The removable handle of a 250 A switch drives through this part, which turns in a flange on the cabinet's wall.
- Handle: an eye 29 mm across and 11 mm thick. Its socket is 18.2 mm in diameter, with seven grooves 3.7 mm wide, 45 degrees apart, out to 22.2 mm. A flat replaces the eighth. It pulls off by hand and fits one way only.
- A bought M5 x 12 ball plunger must press outward at that flat, 6 mm from the eye's inner face.
- Flange: 1.5 mm sheet, 22.1 mm bore. It takes the handle's side load. A thrust washer, 22 x 30 x 1 mm, lies on its outer face. Allow 0.3 mm of end play.
- Drive sleeve behind the flange: 22 mm bore with four inward flutes 90 degrees apart, 8.5 mm in radius, centred 15.5 mm from the axis, at full depth for 15 mm. It is locked by two opposite dimples, in the floors of two flutes, 9.7 mm from its end. Its far end goes on the switch's shaft one way only, by a gap of 100 degrees between two of the flutes there. The handle's flat belongs on the side of that gap, so that the handle shows the true position: 0, or I and II at 45 degrees either side.
- Torque 24 N m.
- Yearly need: 20,000.

Every outline here runs along the shaft, so I press and sinter the hub in steel, drill its two cross-holes afterwards and zinc plate it.

The handle's end is a spline 11 mm long, to match the eye. Seven teeth, 3.5 mm wide, leave 0.1 mm of play a side; the flat in place of the eighth fixes the handle's direction. The tapped M5 hole, 6 mm above the collar, runs from the flat through the opposite tooth. If the other six share 24 N m evenly at a mean radius of 10 mm, each takes 400 N.

The collar is 29 mm across, so it backs the whole eye and rests on the thrust washer. Below it, a round journal of 21.9 mm runs in the flange. Its length is 1.5 + 1 + 0.3 = 2.8 mm: sheet, washer and end play.

The remaining 15.2 mm of stem is fluted to fill the sleeve. With the sleeve's own 8.5 mm radius, its flutes would leave no play for the zinc. They are therefore 8.55 mm in radius about the same centres, for 0.05 mm a side; the 21.9 mm round between them has as much in the 22 mm bore. A 4.2 mm hole through it, 12.5 mm below the collar, receives the two dimples.

Nothing on the stem sets its direction in the sleeve: it enters in four ways, and a quarter turn wrong can make the handle show II with the switch at I. The crimping fixture therefore takes the hub in a socket like the handle's, and the sleeve's far end on a stub like the switch's shaft. Each fits one way only, and the two are fixed with the flat in line with the 100-degree gap.

The model, in OpenSCAD:

```openscad
// Hub. Z = 0 is the collar's face under the handle.

$fn = 96;

SLEEVE_T = 1.5;
KEY_FIT = 0.05;  // play a side between the stem's flutes and the sleeve's
SHORT_FLUTE = [7, 15.5, [0, 90, 180, 270]];  // radius, its centre's distance from the axis, and directions
// the hub's stem: round and greased where it runs in the flange, then fluted
STEM_D = 21.9;
STEM_L = 18;
JOURNAL_L = 2.8;
PEEN_AT = 12.5;
PEEN_HOLE = 4.2;
COLLAR_D = 29;
COLLAR_T = 2.4;
SPLINE_ROOT = 18;
SPLINE_D = 22;
TOOTH_W = 3.5;
TOOTH_PITCH = 45;
BALL_FLAT = 6;
PLUNGER_AT = 6;
PLUNGER_D = 5;
EYE_T = 11;

// The inside of the fluted sleeve, less the play: the section of the hub's stem.
// It enters in four ways; the crimping fixture sets the flat in line with the sleeve's 100-degree gap.
module cross_section(d, flute) {
    offset(r = 0.8) offset(delta = -0.8)
        difference() {
            circle(d = d);
            for (turn = flute[2])
                rotate(turn) translate([flute[1], 0]) circle(r = flute[0] + SLEEVE_T + KEY_FIT);
        }
}

// Seven teeth; the ball's flat takes the place of the eighth, so the handle goes on one way only.
module spline() {
    circle(d = SPLINE_ROOT);
    for (angle = [TOOTH_PITCH - 180 : TOOTH_PITCH : 180 - TOOTH_PITCH])
        rotate(angle)
            offset(r = 0.6) offset(delta = -0.6)
                translate([0, -TOOTH_W / 2]) square([SPLINE_D / 2, TOOTH_W]);
    translate([-SPLINE_ROOT / 2, -BALL_FLAT / 2]) square([SPLINE_ROOT / 2, BALL_FLAT]);
}

module hub() {
    difference() {
        union() {
            linear_extrude(EYE_T) spline();
            // collar and stem, from Z = 0 down
            mirror([0, 0, 1]) {
                cylinder(d = COLLAR_D, h = COLLAR_T);
                translate([0, 0, COLLAR_T]) cylinder(d = STEM_D, h = JOURNAL_L);
                translate([0, 0, COLLAR_T + JOURNAL_L])
                    linear_extrude(STEM_L - JOURNAL_L) cross_section(STEM_D, SHORT_FLUTE);
            }
        }
        // tapped M5, and plain
        for (hole = [[PLUNGER_AT, PLUNGER_D], [-COLLAR_T - PEEN_AT, PEEN_HOLE]])
            translate([0, 0, hole[0]]) rotate([0, 90, 0])
                cylinder(d = hole[1], h = COLLAR_D, center = true);
    }
}

hub();
```
